A handle stands on four of these above the plastic cover of a pallet truck, bolted through to a steel bridge beneath. Heights count from the bridge's top: the handle's base sits at 25 mm, and the cover's sloping roof lies between 17 and 22 mm, with a 15 mm hole at each place. The bridge has M6 threads, each with a counterbore 10 mm wide and 2.2 mm deep. Each screw clamps with about 6 kN, and people push and pull at the handle. The cover must carry none of that, yet it should find support if someone leans on it. Yearly need: 800.

The clamp force has to pass the plastic by, so a solid sleeve runs from the bridge to the handle's base. It is turned from aluminium bar and parted off, with a 6.6 mm bore for the screw.

The neck is 14 mm across, which passes the cover's 15 mm hole without touching. Its 120 mm2 carries the 6 kN at 50 MPa. Below the cover the sleeve widens to a 20 mm collar that ends at 16.7 mm. The roof normally hangs 0.3 mm or more above it, and comes down on it when someone leans there. The collar also spreads the clamp force on the bridge.

A screw alone would let the sleeve's foot shift within its clearance. So a spigot, 9.9 mm wide and 2 mm long, stands in the bridge's counterbore and takes the sideways push. It also holds the sleeve upright while the cover is lowered over it.

The part in CadQuery (millimetres):

```python
"""Handle spacer. Its neck passes through the cover, which comes down on its collar if someone leans there.

z counts from the floor that the truck stands on; the bridge's top lies at z = TOP - SKIN = 697.
"""

import cadquery as cq

CLEAR = {3: 3.4, 4: 4.5, 5: 5.5, 6: 6.6, 8: 9, 10: 11, 12: 13.5}
LEAD_IN = 0.5
SKIN = 3
TOP = 700
BOX_FOOT = 722
SPACER_D = 14
COLLAR_D = 20
COLLAR_TOP = 713.7
SPIGOT_D = 10
SPIGOT_L = 2

spacer = (
    cq.Workplane("XY", origin=(0, 0, TOP - SKIN))
    .circle(COLLAR_D / 2)
    .extrude(COLLAR_TOP - (TOP - SKIN))
    .edges("%CIRCLE")
    .chamfer(LEAD_IN)
    .faces(">Z")
    .workplane()
    .circle(SPACER_D / 2)
    .extrude(BOX_FOOT - COLLAR_TOP)
    .faces(">Z")
    .edges()
    .chamfer(LEAD_IN)
    .faces("<Z")
    .workplane()
    .circle((SPIGOT_D - 0.1) / 2)
    .extrude(SPIGOT_L)  # stands in a counterbore of the bridge
    .faces(">Z")
    .workplane()
    .hole(CLEAR[6])
)

result = spacer
```
